A ring magnet rides on a gripper's piston, and sensors outside the cylinder read it. The part wanted here keeps the magnet on the piston and passes the clamp load between piston and rod. Heights are from the top of the piston's spigot.
- Spigot: 9.85 mm across, with a 6 mm O-ring gland in its top, open upward, 0.2 mm chamfer.
- Magnet: 15 mm outside, 10 mm inside, its top up to 0.15 mm below the spigot's.
- Rod: 4.47 mm pilot through this part, then a 5.95 mm shoulder that bears on it. The screw clamps with about 1,000 N.
- Cylinder bore: 16 mm; no contact allowed.
- A soft bumper, 11 mm across, lies on top and takes up to 161 N.
- The field must not be short-circuited.
- 3,000 a year.

The rod's 5.95 mm shoulder is smaller than the 6 mm gland, so without a plate between them it would sink into the piston. A flat ring bridges the gap and closes the gland over the O-ring.

I make it from 1.5 mm 304 sheet, which is stiff and practically non-magnetic, so it doesn't draw the field away from the sensors. The shape is flat with one hole, so laser cutting is enough. Tumbling removes the burr.

The outside is 15 mm. It covers the magnet fully and stays 0.5 mm off the bore. The 4.8 mm hole passes the pilot freely and leaves the shoulder a ring of about 9.7 mm² to bear on, or 1,000 / 9.7 ≈ 103 MPa. Shear across the bridge is 1,000 / (π × 6 × 1.5) ≈ 35 MPa.

The model, in CadQuery:

```python
"""Magnet washer."""

import cadquery as cq

WASHER_OD, WASHER_ID, WASHER_T = 15, 4.8, 1.5

result = (
    cq.Workplane("XY")
    .circle(WASHER_OD / 2)
    .circle(WASHER_ID / 2)
    .extrude(WASHER_T)
)
```
